- Job: carries a 45 kg sprue picker 80 mm above the platen of a moulding machine, clear of a guard frame behind it.
- Datum: x forward, y sideways, z up from the platen.
- Platen: M16 threads at x = 32 and −38, y = ±140. The mounting face spans x = −68 to 66 and y = ±250.
- Picker's base plate: flat, 8 mm thick, lying on top; 17.5 mm holes for M16 at x = 32 and −38, y = ±175. It is located by 10 mm pins at x = 10, y = ±96.
- The platen bolts go in from above, before the picker is set down.
- Load: the extended arm tips the picker forwards with about 75 N m; stop blows reach 1.55 kN, vertically.
- One person lifts it: at most 10 kg.
- 300 a year.

The height and both bolt patterns are given, so mass is what remains to design. A solid aluminium block of 450 x 121 x 80 mm would weigh about 12 kg. A pocket of 93 x 230 mm, 56 deep from below, brings it to 8 kg and leaves a 24 mm top. Steel of the same shape would weigh 23 kg.

It is milled from 6061-T6 and painted. The pocket's corners have a 14 mm radius, so a large cutter clears them.

The platen bolts sink into 26 mm counterbores, 40 deep, so their heads stay below the base plate. The picker's bolts get M16 threads 30 deep. The 75 N m over bolts 70 mm apart make 1.1 kN for two M16, and a blow adds 1.55 kN; both are little. The pin holes are 14 deep and end 10 mm above the pocket. They are 0.02 under size, to hold the pins.

The part in build123d (millimetres):

```python
"""Adapter."""

from build123d import *

ADAPTER_H = 80
ADAPTER_POCKET = 56
FOOT_FRONT, FOOT_REAR, FOOT_Y, FOOT_KNEE = 61, -60, 225, -40
BOLT_X = (32, -38)
BOLTS = [(x, y) for x in BOLT_X for y in (-175, 175)]
PLATEN_HOLES = [(x, y) for x in BOLT_X for y in (-140, 140)]
FOOT_DOWELS = [(10, -96), (10, 96)]
THREAD = {3: (0.5, 3.4, 6.5), 4: (0.7, 4.5, 8), 5: (0.8, 5.5, 9.5), 6: (1, 6.6, 11), 8: (1.25, 9, 15), 16: (2, 17.5, 26)}
PRESS = 0.02
PZ = (0, 0, 1)
CUT = Mode.SUBTRACT
BELOW = (Align.CENTER, Align.CENTER, Align.MAX)


def facing(point, way):
    return Location(Plane(point, z_dir=way))


def profile(*corners, mode=Mode.ADD):
    """A polygon in the current sketch; a third number rounds that corner."""
    face = Face(Wire.make_polygon([corner[:2] for corner in corners]))
    for x, y, radius in (corner for corner in corners if len(corner) == 3):
        face = face.fillet_2d(radius, [face.vertices().sort_by_distance((x, y, 0))[0]])
    add(face, mode=mode)


def oblong(x0, x1, y0, y1, radius=0, mode=Mode.ADD):
    profile(*[(x, y, radius)[:3 if radius else 2] for x, y in ((x0, y0), (x1, y0), (x1, y1), (x0, y1))], mode=mode)


def hole(points, way, d, depth, lead=0):
    """Holes into a face that looks along way; lead is the chamfer at the mouth."""
    with Locations(*[facing(point, way) for point in points]):
        Cylinder(d / 2, depth, align=BELOW, mode=CUT)
        if lead:
            Cone(d / 2, d / 2 + lead, lead, align=BELOW, mode=CUT)


def tapped(points, way, m, depth, pitch=None):
    """A blind thread, drilled three pitches deeper."""
    pitch = pitch or THREAD[m][0]
    hole(points, way, m, depth)
    hole(points, way, m - pitch, depth + 3 * pitch)


def counterbored(points, way, m, through, depth):
    hole(points, way, THREAD[m][1], through)
    hole(points, way, THREAD[m][2], depth)


with BuildPart() as adapter:
    with BuildSketch():
        profile((FOOT_FRONT, -FOOT_Y, 0.5), (FOOT_FRONT, FOOT_Y, 0.5), (FOOT_KNEE, FOOT_Y), (FOOT_REAR, 196), (FOOT_REAR, -196), (FOOT_KNEE, -FOOT_Y))
    extrude(amount=ADAPTER_H)
    with BuildSketch():
        oblong(FOOT_REAR + 14, FOOT_FRONT - 14, -115, 115, 14)
    extrude(amount=ADAPTER_POCKET, mode=CUT)
    tapped([(x, y, ADAPTER_H) for x, y in BOLTS], PZ, 16, 30)
    counterbored([(x, y, ADAPTER_H) for x, y in PLATEN_HOLES], PZ, 16, ADAPTER_H, 40)
    hole([(x, y, ADAPTER_H) for x, y in FOOT_DOWELS], PZ, 10 - PRESS, 14, 0.5)

result = adapter.part
```
